A chromed bar of 50 mm slides out of the lower end of a robot's spring unit. Where it leaves its bronze bush it needs a guard that keeps dirt out and grease in.

- The unit's steel end plate has a round nose, 70.08 mm across and 46 mm long; the bush ends flush with it
- Wiper to be held: 50 × 60 × 7 mm
- Grease nipple with an M6 thread, to be reached from outside
- Stroke 289 mm; at its shortest, the bar's eye comes within 186 mm of the plate
- Oil splash and washing; up to 40 K above room temperature
- It carries no load from the arm
- 400 a year, in black

With no load to carry, the sleeve can be light and quick to cut: aluminium 6061-T6 tube, 78 mm outside and 120 long, which leaves 66 mm to the bar's eye.

Three bores do the work. The upper one, 70 mm and 47 deep, is pressed over the nose. Its 0.08 mm of grip stretches the 4 mm wall with 70,000 × 0.08 / 70 = 80 MPa. Aluminium grows more than steel, but 40 K takes only 0.03 mm of the grip.

The middle bore is 53 mm. Between it and the bar lies a ring of grease 1.5 mm thick and 66 long, about 16 cm³, right under the bush. The lowest bore is 60 × 7 and holds the wiper.

The nipple's thread enters the grease space 75 mm down, where the wall is 12.5 mm thick. Black paint finishes it.

CAD program (build123d, mm):

```python
"""Guard sleeve."""

from collections import namedtuple
from build123d import *

LEAD_IN = 0.8
DRILL_TIP = 0.3  # of its diameter
MOUTH = 2  # a bore that takes an O-ring opens so much a side, at 30 degrees
CENTRE = (0, 0)
PITCH = {3: 0.5, 4: 0.7, 5: 0.8, 6: 1, 8: 1.25, 10: 1.5, 12: 1.75, 16: 2, 20: 2.5, 24: 3, 30: 1.5, 36: 2, 40: 1.5, 55: 2}
Ring = namedtuple("Ring", "bore outer width")
NOSE_D = 70
NOSE_LENGTH = 46
SLEEVE = Ring(53, 78, 120)
WIPER = Ring(50, 60, 7)
NIPPLE_Z = -75
Cut = namedtuple("Cut", "kind side level spots d depth inner", defaults=(0, 0))
Turned = namedtuple("Turned", "start outside inside", defaults=((),))  # z of the lower end, then steps of (diameter, z where it ends)


def sign(side):
    return 1 if side[0] == "+" else -1


def point(side, level, spot=CENTRE):
    k = "XYZ".index(side[-1])
    return Vector(*spot[:k], level, *spot[k:2])


def on(side, level, spot=CENTRE, turn=0):
    """The place on a face, with z pointing out of it."""
    across = (0, 1, 0) if side[-1] == "X" else (1, 0, 0)
    return Plane(point(side, level, spot), across, point(side, sign(side))).location * Rot(0, 0, turn)


def corners(size, at=CENTRE, radius=0):
    return [(at[0] + i * size[0] / 2, at[1] + j * size[1] / 2, radius)[:3 if radius else 2] for i, j in ((-1, -1), (1, -1), (1, 1), (-1, 1))]


def inset(points, by):
    """A convex, anticlockwise outline drawn in all round."""
    out = []
    for before, p, after in zip(points[-1:] + points, points, points[1:] + points[:1]):
        a, b = (Vector(*p[:2]) - Vector(*before[:2])).normalized(), (Vector(*after[:2]) - Vector(*p[:2])).normalized()
        reach = by / (1 + a.dot(b))
        out.append((p[0] - (a.Y + b.Y) * reach, p[1] + (a.X + b.X) * reach, *(max(r - by, 3) for r in p[2:])))
    return out


def sketch_on(plane, points):
    """A closed outline; a third number rounds that corner."""
    with BuildSketch(plane) as sketch:
        area = sum(p[0] * q[1] - q[0] * p[1] for p, q in zip(points, points[1:] + points[:1]))
        Polygon(*[p[:2] for p in (points if area > 0 else points[::-1])], align=None)
        for u, v, radius in (p for p in points if len(p) > 2):
            fillet(sketch.vertices().sort_by_distance((u, v, 0))[0], radius)
    return sketch.sketch


def outline(points, axis="Z", level=0):
    return sketch_on({"X": Plane.YZ.offset(level), "Y": Plane.XZ.offset(-level), "Z": Plane.XY.offset(level)}[axis], points)


def extruded(points, axis, start, end, taper=0, mode=Mode.ADD):
    """Extrudes an outline from one level to another."""
    face = outline(points, axis, start).face()
    extrude(face if face.normal_at().dot(point(axis, end - start)) > 0 else -face, abs(end - start), taper=taper, mode=mode)


def revolved(profile, axis="Z", at=CENTRE, mode=Mode.ADD):
    """Revolves a profile of (radius, level) about an axis through that spot."""
    plane = Plane(on("+" + axis, 0, at))
    revolve(sketch_on(Plane(plane.origin, plane.x_dir, -plane.y_dir), profile), Axis(plane.origin, plane.z_dir), mode=mode)


def profile_of(shape):
    """The half section of a turned piece, with a lead-in on each outside corner but those of a circlip's groove."""
    def run(steps):
        return [(d / 2, z) for (d, end), start in zip(steps, [shape.start] + [s[1] for s in steps]) for z in (start, end)]

    points, out = run(shape.outside) + run(shape.inside or [(0, shape.outside[-1][1])])[::-1], []
    sharp = [z for way, steps in ((1, shape.outside), (-1, shape.inside))
             for (d0, z0), (d, z1), (d1, _) in zip(steps, steps[1:], steps[2:]) if d0 == d1 and way * (d0 - d) > 0 for z in (z0, z1)]
    for before, p, after in zip(points[-1:] + points, points, points[1:] + points[:1]):
        a, b = Vector(p) - Vector(before), Vector(after) - Vector(p)
        size = min(LEAD_IN, 0.4 * a.length, 0.4 * b.length)
        broken = p[0] > 0 and a.cross(b).Z > 0 and p[1] not in sharp
        out += [tuple(Vector(p) + way.normalized() * size)[:2] for way in (-a, b)] if broken else [p]
    return out


def tapped(side, level, where, d, depth):
    return Cut("tap", side, level, where, d, depth, round(d - PITCH[d] + 0.01, 1))


def pilot_depth(cut):
    """How deep the drill goes ahead of a tap or reamer."""
    return cut.depth + (2.5 * PITCH[cut.d] if cut.kind == "tap" else 1.5)


def cut_section(cut):
    r, inner, depth = cut.d / 2, cut.inner / 2, cut.depth
    if cut.kind in ("face", "back"):
        return [(inner, 0), (r, 0), (r, depth), (inner, depth)]
    if cut.kind == "spigot":
        return [(inner, 0), (r, 0), (r, depth), (inner - LEAD_IN, depth), (inner, depth - LEAD_IN)]
    if cut.kind == "groove":
        return [(inner, 0), (r, 0), (r, -depth), (inner, -depth)]
    if cut.kind == "seat":
        return [(0, 0), (r + LEAD_IN, 0), (r, -LEAD_IN), (r, -depth), (0, -depth)]
    if cut.kind == "mouth":
        return [(0, 0), (r + MOUTH, 0), (r, -depth), (0, -depth)]
    if cut.kind == "rim":
        return [(r - 2 * depth, depth), (r + depth, depth), (r + depth, -2 * depth)]
    if cut.kind in ("tap", "ream"):
        return [(0, 0), (r, 0), (r, -depth), (inner, -depth), (inner, -pilot_depth(cut)), (0, -pilot_depth(cut))]
    if cut.kind == "dowel":
        return [(0, 0), (r, 0), (r, -depth), (inner, -depth), (0, -depth - DRILL_TIP * cut.inner)]
    return [(0, 0), (r, 0), (r, -depth), (0, -depth - cut.inner)]


def machined(cuts):
    """Takes faces, seats and holes out of the piece that is being built."""
    for cut in cuts:
        if cut.kind == "skim":
            (u0, u1), (v0, v1) = ((min(p[k] for p in cut.spots), max(p[k] for p in cut.spots)) for k in (0, 1))
            patch = corners((u1 - u0 + cut.d, v1 - v0 + cut.d), ((u0 + u1) / 2, (v0 + v1) / 2))
            extruded(patch, cut.side[1], cut.level, cut.level + sign(cut.side) * cut.depth, mode=Mode.SUBTRACT)
        elif cut.kind == "channel":
            outer, inner = (outline(inset(cut.spots, way * cut.d / 2), cut.side[1], cut.level) for way in (-1, 1))
            extrude(outer - inner, cut.depth, dir=point(cut.side, -sign(cut.side)), mode=Mode.SUBTRACT)
        elif cut.kind == "edge":
            foot, out = outline(cut.spots, cut.side[1], cut.level - sign(cut.side) * cut.depth), point(cut.side, sign(cut.side))
            kept = loft([foot, outline(inset(cut.spots, cut.depth), cut.side[1], cut.level)], ruled=True, mode=Mode.PRIVATE)
            add(extrude(foot, cut.depth, dir=out, mode=Mode.PRIVATE) - kept, mode=Mode.SUBTRACT)
        else:
            tool = revolve(sketch_on(Plane.XZ, cut_section(cut)), Axis.Z, mode=Mode.PRIVATE)
            with Locations(*[on(cut.side, cut.level, spot) for spot in cut.spots]):
                add(tool, mode=Mode.SUBTRACT)


GUARD_SLEEVE = Turned(-SLEEVE.width, [(SLEEVE.outer, 0)], [(WIPER.outer, WIPER.width - SLEEVE.width), (SLEEVE.bore, -NOSE_LENGTH - 1), (NOSE_D, 0)])
GUARD_SLEEVE_CUTS = {"nipple thread": tapped("-X", -SLEEVE.outer / 2, [(0, NIPPLE_Z)], 6, 16)}

with BuildPart() as sleeve:
    revolved(profile_of(GUARD_SLEEVE))
    machined(GUARD_SLEEVE_CUTS.values())

result = sleeve.part
```
